Please design the piece that grips a drone's fixed arm. It is used in opposed pairs, one above and one below the arm, and both must be the same part.

The arm is a 16 mm laminate tube with a 1 mm wall. It runs midway between two flat sheets whose inner faces are 22 mm apart. Two M2.5 screws pass through both sheets and both pieces, 11 mm either side of the tube's axis, and pull with about 300 N each. Two pairs, 50 mm apart, hold each arm against 12 N of rotor thrust 248 mm beyond the outer pair, so that pair carries 72 N. The tube must not slide or turn, and it has to be replaceable after slackening the screws. Outdoor use. 16,000 a year.

The sheets press the pieces onto the tube, so the pair must never close on itself. Each half stops 0.2 mm short of the tube's axis. That leaves 0.4 mm between the halves, so the screws squeeze the tube. Slackening the screws frees it.

I mill the half from 6061-T6 flat bar and anodise it clear. It is 27 mm wide and 5 mm along the tube, with a 16 mm half bore and two 2.7 mm holes at 22 mm centres. Together the screws press 600 N on 16 x 5 mm, or 7.5 MPa, which is gentle on a thin laminate wall.

The outer face lies 11 mm from the axis and meets the sheet. Its middle 14 mm is cut back by 0.7 mm, so the sheet bears on two pads round the screws. 2.3 mm of metal remains over the tube.

The model, in FreeCAD:

```python
"""Arm clamp."""

import FreeCAD as App
import Part
from FreeCAD import Vector

M25_CLEAR = 2.7
TUBE_D = 16
GAP = 22
CLAMP_W, CLAMP_T, CLAMP_PITCH = 27, 5, 22
CLAMP_SPLIT = 0.4  # stays open between the halves, so that the screws squeeze the tube
ARM_CLAMP_RELIEF_W, ARM_CLAMP_RELIEF = 14, 0.7


def clamp_half(height, hole):
    """Half of a split clamp. The tube runs along x through the origin, and the half lies above it."""
    half = Part.makeBox(CLAMP_T, CLAMP_W, height - CLAMP_SPLIT / 2,
                        Vector(-CLAMP_T / 2, -CLAMP_W / 2, CLAMP_SPLIT / 2))
    cuts = [Part.makeCylinder(TUBE_D / 2, CLAMP_T + 2, Vector(-CLAMP_T / 2 - 1, 0, 0), Vector(1, 0, 0))]
    for y in (-CLAMP_PITCH / 2, CLAMP_PITCH / 2):
        cuts.append(Part.makeCylinder(hole / 2, height + 2, Vector(0, y, -1)))
    return half.cut(cuts)


half = clamp_half(GAP / 2, M25_CLEAR)
relief = Part.makeBox(CLAMP_T + 2, ARM_CLAMP_RELIEF_W, ARM_CLAMP_RELIEF + 1,
                      Vector(-CLAMP_T / 2 - 1, -ARM_CLAMP_RELIEF_W / 2, GAP / 2 - ARM_CLAMP_RELIEF))

result = half.cut(relief).removeSplitter()
Part.show(result)
```
